This part joins a robot's wrist joint to the drive that rolls its hand; two are needed a year. The axes cross square at the datum. Along the wrist's axis, the turning output ends at 48 mm. It is 38 mm in diameter, with six M4 threads on a 23 mm circle and a hole for a 4 mm dowel at 14.5 mm radius. Round it, the joint's fixed nose, 56 mm in diameter, reaches to 51 mm, and a fixed wall at 61.5 mm carries a 6 mm stop pin at 31.5 mm radius, 5 mm proud; travel is ±112.5°. Along the hand's axis, the roll drive's 73 mm flange must bear at 35 mm from below, where its body is up to 74 mm in diameter. Its nose is 56 mm in diameter, with eight M3 threads on a 65 mm circle, and its output face is at 62 mm. Midway between threads, its flange has a hole for a 4 mm dowel at 32.5 mm radius, and this part must hold a 4 mm stop pin for the hand at 31.5 mm radius, 5 mm proud. A cover needs M2.5 threads in a plane 38 mm from the hand's axis, 44.5 mm either side, at heights −8 and 42. The hand may be pulled sideways with 60 N, 263 mm out.

The two seats must be square to each other, so I mill a plate and a ring from one block of 6061. A bolted angle would add a joint just where the hand's leverage is greatest.

The plate is 96 mm wide and 12 mm thick. The side pull bends it at the edge of the output with 60 × 0.244 = 14.6 N m, which is 6 MPa. A 2 mm recess centres it on the output. The M4 heads are sunk 4 mm and bear on 6 mm of metal.

A 78 mm collar round the output reaches to 1 mm from the fixed wall. The arc slot in its face takes the stop pin.

The ring is 13.5 mm thick, with a 56 mm pilot bore. It has room for sunken M3 heads and for the roll drive's own dowel and stop pin.

The model, in CadQuery:

```python
"""Wrist bracket. A plate on the output of the wrist joint (A6), and square to it the ring that carries the roll drive (A7)."""

import math
import cadquery as cq

METRIC = {3: (3.4, 6.2), 4: (4.5, 7.8)}  # clear, sink_d
LEAD = 0.5  # lead-in chamfer of pilots and seats
PILOT_PLAY = 0.04
PIN_GRIP = 0.02
HAND_Y = -65
LIMITS = {"A6": (-110, 110)}
OVERTRAVEL = 2.5  # degrees from the controller's limit to the end stop
FLANGE_T, NOSE_D, FACE, RING_D = 7, 56, 34, 38
MOUNT_PCD, MOUNTS, MOUNT_M = 65, 8, 3
OUT_PCD, OUTS, OUT_M, WEB = 23, 6, 4, 6
SEAT_WALL, SEAT_SINK, SEAM = 13.5, 5.5, 1  # the link's wall in front of the reducer, its counterbores, the running gap
RING_PILOT = 2
CLOCK_D = 4
STOP_PIN_D = 4
STOP_PROUD = 5
BUFFER_WALL = 1
STOP_PLAY = 0.4
AXES = {"A6": -17, "A7": 62}  # the output's face, along y for A6 and along z for A7
WRIST_RING_D, WRIST_PLATE_Y, WRIST_PLATE_W, WRIST_PLATE_LOW = 78, 38, 96, -22
WRIST_SCREW_X = 44.5
WRIST_SCREW_Z = (-8, 42)


def polar(radius, angle):
    return radius * math.cos(math.radians(angle)), radius * math.sin(math.radians(angle))


def at_y(y):
    """Sketches in x and z; an extrusion runs toward -y."""
    return cq.Workplane("XZ", origin=(0, y, 0))


def at_z(z):
    return cq.Workplane("XY", origin=(0, 0, z))


setback = FACE - FLANGE_T - SEAT_WALL
top = AXES["A7"] - setback
face = AXES["A6"] - HAND_Y
skirt = face + setback - SEAM
floor = face + RING_PILOT
stop_radius = NOSE_D / 2 + 0.5 + STOP_PIN_D / 2 + BUFFER_WALL

# The plate, with its lower corners and its joints to the round part filleted
bracket = (
    at_y(floor)
    .circle(WRIST_RING_D / 2)
    .extrude(floor - WRIST_PLATE_Y)
    .union(
        at_y(floor)
        .center(0, (top + WRIST_PLATE_LOW) / 2)
        .rect(WRIST_PLATE_W, top - WRIST_PLATE_LOW)
        .extrude(floor - WRIST_PLATE_Y)
    )
    .edges("|Y")
    .edges(cq.selectors.BoxSelector(
        (-WRIST_PLATE_W, WRIST_PLATE_Y - 1, WRIST_PLATE_LOW - 0.1),
        (WRIST_PLATE_W, floor + 1, WRIST_PLATE_LOW + 0.1),
    ))
    .fillet(6)
)

# The skirt around the A6 output
bracket = bracket.union(at_y(skirt).circle(WRIST_RING_D / 2).extrude(skirt - face))

# The wall that carries the A7 module
bracket = bracket.union(
    at_z(top - SEAT_WALL)
    .moveTo(-WRIST_RING_D / 2, WRIST_PLATE_Y)
    .lineTo(-WRIST_RING_D / 2, 0)
    .threePointArc((0, -WRIST_RING_D / 2), (WRIST_RING_D / 2, 0))
    .lineTo(WRIST_RING_D / 2, WRIST_PLATE_Y)
    .close()
    .extrude(SEAT_WALL)
)

# A7 seat: the reducer's pilot, counterbores, a dowel's hole and the end stop
pilot = (NOSE_D + PILOT_PLAY) / 2
back = top - SEAT_WALL
bracket = bracket.cut(
    cq.Workplane("XZ")
    .polyline([(0, top), (pilot, top), (pilot, back + LEAD), (pilot + LEAD, back), (0, back)])
    .close()
    .revolve(360, (0, 0), (0, 1))
)
clear, sink_d = METRIC[MOUNT_M]
bracket = (
    bracket.copyWorkplane(at_z(top))
    .polarArray(MOUNT_PCD / 2, 0, 360, MOUNTS)
    .cboreHole(clear, sink_d, SEAT_SINK, SEAT_WALL)
)
bracket = (
    bracket.copyWorkplane(at_z(top))
    .pushPoints([
        polar(MOUNT_PCD / 2, 90 - 180 / MOUNTS),
        polar(stop_radius, 90 + 180 / MOUNTS),
    ])
    .hole(CLOCK_D - PIN_GRIP, SEAT_WALL)
)

# A6 seat: a skirt's bore and the ring's pilot
bore = NOSE_D / 2 + 1
pilot = (RING_D + PILOT_PLAY) / 2
bracket = bracket.cut(
    cq.Workplane("XY")
    .polyline([
        (0, skirt), (bore, skirt), (bore, floor), (pilot + LEAD, floor),
        (pilot, floor - LEAD), (pilot, face), (0, face),
    ])
    .close()
    .revolve(360, (0, 0), (0, 1))
)

# The stop's arc slot
low, high = LIMITS["A6"]
start = 180 / MOUNTS + low - OVERTRAVEL
end = 180 / MOUNTS + high + OVERTRAVEL
middle = (start + end) / 2
slot_w = STOP_PIN_D + 2 * BUFFER_WALL + STOP_PLAY
inner, outer = stop_radius - slot_w / 2, stop_radius + slot_w / 2
bracket = bracket.cut(
    at_y(skirt)
    .moveTo(*polar(outer, start))
    .threePointArc(polar(outer, middle), polar(outer, end))
    .threePointArc(
        tuple(a + b for a, b in zip(polar(stop_radius, end), polar(slot_w / 2, end + 90))),
        polar(inner, end),
    )
    .threePointArc(polar(inner, middle), polar(inner, start))
    .threePointArc(
        tuple(a + b for a, b in zip(polar(stop_radius, start), polar(slot_w / 2, start - 90))),
        polar(outer, start),
    )
    .close()
    .extrude(STOP_PROUD)
)

# Holes for the output's screws and dowel, and for the wrist screws
clear, sink_d = METRIC[OUT_M]
depth = face - WRIST_PLATE_Y
bracket = (
    bracket.copyWorkplane(at_y(WRIST_PLATE_Y))
    .polarArray(OUT_PCD / 2, 0, 360, OUTS)
    .cboreHole(clear, sink_d, depth - WEB, depth)
)
bracket = (
    bracket.copyWorkplane(at_y(WRIST_PLATE_Y))
    .pushPoints([polar(RING_D / 2 - 4.5, 180 / OUTS)])
    .hole(CLOCK_D - PIN_GRIP, depth)
)
bracket = (
    bracket.copyWorkplane(at_y(WRIST_PLATE_Y))
    .pushPoints([(x, z) for x in (-WRIST_SCREW_X, WRIST_SCREW_X) for z in WRIST_SCREW_Z])
    .hole(2.5, floor - WRIST_PLATE_Y)
)

result = bracket
```
